This is the service cover of a mine robot's left pod, and it also carries the emergency stop. One is needed a year. Sizes are from the middle of the pod's floor, x along and y up.

- Cover the pod's outline: (±142, 0), (±142, 38), (±284, 154), (±284, 236).
- Twelve M5 screws hold it to standoffs at (0, 20), (0, 220), (±117, 20), (±186, 100), (±267, 173), (±267, 220) and (±134, 220).
- A soft foam seal, 8 mm wide, presses on its inner face just inside the edge.
- The stop is a standard 22 mm button at (210, 174), with its locating key toward +x. People will hit it with the palm.
- Mud and dripping water outside.
- Mass matters: the robot has little to spare.

Nothing here needs depth: the standoffs carry the cover and the foam does the sealing. So it is a flat blank, laser-cut from 1.21 mm 5052-H32, about 0.35 kg. It has no bends and can be replaced from a drawing.

The outline matches the pod's outer face, including its bend radii, and the two top corners are rounded to 2 mm. Twelve Ø5.5 holes give the M5 screws some play, since the standoffs sit in a welded frame.

The stop's cut-out is Ø22.3, with a 3.2 mm notch that reaches 12.95 mm from the centre toward +x. The notch keeps the button from turning when it is twisted to release. The nearest screw is 57 mm away; how far the thin sheet gives under a palm is still to be tested.

The part in OpenSCAD (millimetres):

```openscad
// Left side plate.

$fn = 96;

LID = 1.21;
SKIN = 2.28;
BEND_R = 2.5;  // inside radius of the skin on the brake
CLEAR_5 = 5.5;  // clearance hole, ISO 273
POD_TOP = 284;  // half length at the deck
POD_LOW = 142;  // half length at the floor
POD_H = 236;
POD_KNEE = 154;
POD_STEP = 38;
TOP_R = 2;
SIDE_SCREWS = concat(
    [[0, 20], [0, 220]],
    [for (s = [1, -1], p = [[117, 20], [186, 100], [267, 173], [267, 220], [134, 220]]) [s * p[0], p[1]]]
);
STOP_AT = [210, 174];
SWITCH_HOLE = 22.3;
NOTCH_W = 3.2;  // the stop's keyway: its width
NOTCH_TO = 12.95;  // and its reach from the hole's centre

eps = 0.01;

// The right half of the pod from the floor up, each corner as [x, y, radius].
half = [
    [POD_LOW, 0, BEND_R + SKIN],
    [POD_LOW, POD_STEP, BEND_R],
    [POD_TOP, POD_KNEE, BEND_R + SKIN],
    [POD_TOP, POD_H, TOP_R]
];
pod_line = concat([for (i = [3:-1:0]) [-half[i][0], half[i][1], half[i][2]]], half);

// The arc of radius r that rounds corner p on the way from a to b.
function fillet_arc(a, p, b, r, steps = 24) =
    let (
        d = (p - a) / norm(p - a),
        e = b - p,
        turn = atan2(d[0] * e[1] - d[1] * e[0], d * e),
        side = sign(turn),
        centre = p - d * r * tan(abs(turn) / 2) + side * r * [-d[1], d[0]],
        start = atan2(d[1], d[0]) - side * 90
    )
    [for (i = [0:steps]) centre + r * [cos(start + turn * i / steps), sin(start + turn * i / steps)]];

function xy(p) = [p[0], p[1]];

// The pod seen from its side, following the belly's bends.
module pod_outline() {
    n = len(pod_line);
    polygon([
        for (i = [0:n - 1])
            each fillet_arc(
                xy(pod_line[(i + n - 1) % n]),
                xy(pod_line[i]),
                xy(pod_line[(i + 1) % n]),
                pod_line[i][2]
            )
    ]);
}

module switch_hole() {
    circle(d = SWITCH_HOLE);
    translate([-NOTCH_W / 2, -NOTCH_TO])
        square([NOTCH_W, NOTCH_TO]);
}

module side_outline() {
    difference() {
        pod_outline();
        for (p = SIDE_SCREWS)
            translate(p)
                circle(d = CLEAR_5);
    }
}

linear_extrude(height = LID)
    difference() {
        side_outline();
        translate(STOP_AT)
            rotate(90)
                switch_hole();
    }
```
